Underneath our robot cleaner the battery sits in a bay that the owner may open with a screwdriver. Design its door.

Datum: middle of the opening, x right, y forward, z up from the robot's underside.

- Opening: 94 x 38.2 mm, corner radius 1.5. At both ends, beyond x ±36.4, a ledge lies at z 2. Between the ledges the bay's walls rise straight from the opening's long edges.
- Pack: 68 x 37 x 19 mm, 105 g, its long edges rounded by 6 mm. It rests on the door at z 2, and a foam pad above presses it down lightly.
- Screw points: x ±42, y -11.5. Round recesses 9.4 mm across run up to z 4, with pilot holes above them for 2.9 mm screws with 5.5 mm heads, 2.4 mm high.

The underside slides over door sills, so nothing may stand below z 0. Mop water splashes it. The door fits tightly enough that it needs some way to be prised out. Yearly: 50,000.

The door must be flush below, flat above and thick enough at the screws to hide their heads. A plain 2 mm ABS plate does the first two: it fills the step from underside to ledge, and the pack lies on it directly.

- **Outline:** 93.5 x 37.7 mm, so 0.25 mm of gap all round. Both ends rest on the ledges, which take an upward push from a sill.
- **Screws:** a 2.4 mm head doesn't fit in a 2 mm plate. At each screw a round boss, 9 mm across, therefore rises to z 4 in the chassis' recess. A 6.2 mm pocket sinks the head to z 2.5, and 1.5 mm of plastic is left to clamp. The bosses also centre the door.
- **Prising:** a nail notch, 10 mm long and 2.25 mm deep, is cut in the right edge, on the other side of the middle from the screw. The notch alone doesn't do the work: it goes straight through the plate and ends on the ledge, so a nail finds nothing to reach under. The top face is therefore cut 1 mm deep for another 2 mm all round the notch. That leaves a lip 1 mm thick to lift the door by.
- **Gate:** in the middle of the underside, because the edges lie close in the opening. It has to be trimmed flush.
- **Water:** the plate alone doesn't keep it from the pack. Along the long sides no ledge covers the 0.25 mm gap, which opens straight into the bay. Two strips of closed-cell foam, 71 x 2 x 1.5 mm, are therefore glued on top along these edges and stand out 0.65 mm over them, so that the bay's walls squeeze them by 0.4 mm. The pack's rounded edges leave room for them.

CAD program (CadQuery, mm):

```python
"""Battery door, drawn in the robot's frame: the brief's datum lies at (0, 73, 10)."""

import cadquery as cq

WALL = 2
DRAFT = 1
CLEAR_D = 3.2
HEAD_ROOM_D, HEAD_ROOM, CUP_D = 6.2, 2.5, 9.4  # cups that sink the screw heads of the underside
FLOOR_Z = 10
BAY_Y = (53.9, 92.1)
DOOR_HALF = 47
DOOR_SCREW = (42, 61.5)


def both(x, y):
    return [(x, y), (-x, y)]


def level(z):
    """A workplane at height z, with its origin on the robot's z axis."""
    return cq.Workplane("XY", origin=(0, 0, z))


CUP_SEAT_Z = FLOOR_Z + HEAD_ROOM
DOOR_CUP_TOP = FLOOR_Z + 2 * WALL

door = (
    level(FLOOR_Z)
    .center(0, sum(BAY_Y) / 2)
    .rect(2 * DOOR_HALF - 0.5, BAY_Y[1] - BAY_Y[0] - 0.5)  # foam strips are glued on top along its long edges
    .extrude(WALL)
    .edges("|Z")
    .fillet(1.5)
)

# nail notch
notch = level(FLOOR_Z).center(DOOR_HALF, BAY_Y[1] - 10).slot2D(10, 5, 90).extrude(WALL)
# frees a lip round the notch from the ledge
lip = level(FLOOR_Z + WALL / 2).center(DOOR_HALF, BAY_Y[1] - 10).slot2D(14, 9, 90).extrude(WALL / 2)
door = door.cut(notch).cut(lip)

screws = both(*DOOR_SCREW)
cups = (
    level(FLOOR_Z + WALL)
    .pushPoints(screws)
    .circle((CUP_D - 0.4) / 2)
    .extrude(DOOR_CUP_TOP - FLOOR_Z - WALL, taper=DRAFT)
)
heads = level(FLOOR_Z).pushPoints(screws).circle(HEAD_ROOM_D / 2).extrude(HEAD_ROOM, taper=DRAFT)
holes = level(CUP_SEAT_Z).pushPoints(screws).circle(CLEAR_D / 2).extrude(DOOR_CUP_TOP - CUP_SEAT_Z)

result = door.union(cups).cut(heads).cut(holes)
```
